Above the touchscreen of a guide robot, a depth camera looks out through a window in a curved black panel. The window's cut edge shows, and wiping cloths catch on it. We want a frame round it. Depths are measured forward from the plane of the screen's glass.

- Window: 98 by 34 mm, corner radius 5 mm.
- Panel surface: about 9 mm forward at the window's lower edge, falling to about 7.5 mm at its upper edge. It lies 4.2 mm under the outer surface of the robot's body.
- The frame must not narrow the camera's view. The camera's outer lenses sit 37 mm to either side of the window's centre, 2 mm above it and 3 mm forward.
- Two small lenses have sunk rims that begin 68 mm to either side of the window's centre.
- The front should look flat and parallel to the screen, and have no sharp edges.
- No load beyond cleaning. No screws may show.
- 100 a year.

The front has to be flat and the back has to follow a curved panel, so the height changes all the way round. I print it in PA12 powder and paint it dark; at 100 a year a mould makes no sense.

The opening is the window's own, 98 by 34 mm with 5 mm corners. It ends 12 mm outside the camera's outer lenses, and the frame's front stands 9 mm ahead of them, so the view is clear to 53° on either side and, with 15 mm above the lenses, to 59° upward. Depth cameras commonly see about 45° to either side; one that sees beyond 53° would need a wider opening. The frame is 4 mm wide, enough to bond, and shields the cut edge. At 106 mm long it ends 53 mm from the centre, 15 mm short of the lenses' rims.

Its front lies 12 mm forward of the glass. That makes it about 3 mm high at the bottom and 4.5 mm at the top, just proud enough to carry a cloth over the cut edge. A fingertip can still press the cloth onto the window, which needs wiping too. Both front edges are rounded to 1 mm.

The back is cut to the panel's curve with 0.2 mm left for glue, which holds it without screws.

The part in build123d (millimetres):

```python
"""Camera rim."""

import functools
import math
from bisect import bisect
from itertools import accumulate
from build123d import *

ROWS = {
    "body": [(20, 241, -236, 236, 0, 2.3), (65, 258, -251, 251, 0, 2.3), (130, 275, -268, 268, 0, 2.3), (220, 280, -278, 278, 0, 2.3),
             (330, 280, -280, 279, 0, 2.3), (390, 278, -268, 276, 0, 2.7), (450, 274, -241, 272, 0, 4.0), (520, 268, -217, 266, 0, 5.8),
             (600, 261, -197, 257, 0, 6.6), (720, 248, -167, 239, 2, 7.0), (840, 231, -137, 213, 5, 7.6), (940, 208, -112, 183, 8, 8.4),
             (1000, 182, -97, 158, 11, 8.0), (1045, 146, -83, 130, 13, 5.5), (1075, 98, -60, 96, 15, 3.0), (1091, 30, -15, 45, 15, 2.3)],
    "head": [(1103, 27, -12, 42, 15, 2.3), (1108, 80, -60, 90, 15, 2.4), (1128, 118, -95, 124, 15, 2.5), (1170, 134, -112, 140, 15, 2.6),
             (1220, 135, -115, 143, 15, 2.6), (1280, 122, -101, 131, 15, 2.6), (1320, 94, -75, 105, 15, 2.5), (1340, 54, -38, 68, 15, 2.4),
             (1346, 21, -6, 36, 15, 2.3)]}
FULLNESS = 2.3  # of the sides and the back: 2 is an ellipse
SECTIONS = {"body": (50, 64), "head": (26, 32)}  # sections of each loft, and points round each
WALL = 4
SCREEN_AT = (0, -149, 737)
SCREEN_LEAN = 14
CAMERA_UP, CAMERA_WINDOW = 287, (98, 34, 5)  # along the screen from its middle
RIM_W, RIM_TOP = 4, 12  # the raised rim of that window; its top from the plane of the glass
SCREEN = Plane(SCREEN_AT, (1, 0, 0), Vector(0, -1, 0).rotate(Axis.X, -SCREEN_LEAN))


@functools.cache
def fair(name):
    """A function of 0 to 1 that runs through a skin's rows as a natural cubic spline."""
    rows = ROWS[name]
    steps = [math.hypot(b[0] - a[0], max(abs(v - u) for u, v in zip(a[1:4], b[1:4]))) for a, b in zip(rows, rows[1:])]
    knots, bends = [0, *accumulate(steps)], [[0.0] * len(r) for r in rows]
    for _ in range(40):
        for k, (g, h) in enumerate(zip(steps, steps[1:]), 1):
            bends[k] = [(6 * ((c - b) / h - (b - a) / g) - g * p - h * q) / (2 * (g + h))
                        for a, b, c, p, q in zip(*rows[k - 1:k + 2], bends[k - 1], bends[k + 1])]

    def row(share):
        k = min(max(bisect(knots, share * knots[-1]) - 1, 0), len(steps) - 1)
        t = (share * knots[-1] - knots[k]) / steps[k]
        return [a + (b - a) * t - steps[k] ** 2 * t * (1 - t) * ((2 - t) * p + (1 + t) * q) / 6
                for a, b, p, q in zip(rows[k], rows[k + 1], bends[k], bends[k + 1])]
    return row


def spot(row, turn):
    """The point of a section at that turn from +X."""
    z, half, front, back, mid, full = row
    u, v = math.cos(math.radians(turn)), math.sin(math.radians(turn))
    power, reach = full if v < 0 else FULLNESS, 1.0
    for _ in range(8):
        a, b = abs(reach * u) ** power, abs(reach * v) ** FULLNESS
        reach -= reach * (a + b - 1) / (power * a + FULLNESS * b)
    return Vector(half * reach * u, mid + (mid - front if v < 0 else back - mid) * reach * v, z)


def surface(name, share, turn, inset):
    """A point that far under a skin, and the way out there."""
    row = fair(name)
    here = row(share)
    around, upward = spot(here, turn + 0.01) - spot(here, turn - 0.01), spot(row(share + 1e-4), turn) - spot(row(share - 1e-4), turn)
    out = around.cross(upward).normalized()
    return spot(here, turn) - out * inset, out


@functools.cache
def skin(name, inset=0):
    """The body or the head as one solid, that far under its outside."""
    (count, points), wires = SECTIONS[name], []
    for i in range(count + 1):
        ring = [surface(name, i / count, 90 + 360 * k / points, inset)[0] for k in range(points)]
        if i in (0, count):
            ring = [Vector(p.X, p.Y, ring[0].Z) for p in ring]
        wires.append(Wire([Edge.make_spline(ring, periodic=True, parameters=list(range(points + 1)))]))
    return Solid.make_loft(wires)


width, height, radius = CAMERA_WINDOW
with BuildPart() as rim:
    with BuildSketch(), Locations((0, CAMERA_UP)):
        RectangleRounded(width + 2 * RIM_W, height + 2 * RIM_W, radius + RIM_W)
        RectangleRounded(width, height, radius, mode=Mode.SUBTRACT)
    extrude(amount=RIM_TOP)
    fillet(rim.faces().sort_by(Axis.Z)[-1].edges(), 1)
    add(SCREEN.location.inverse() * skin("body", WALL), mode=Mode.SUBTRACT)

result = rim.part
```
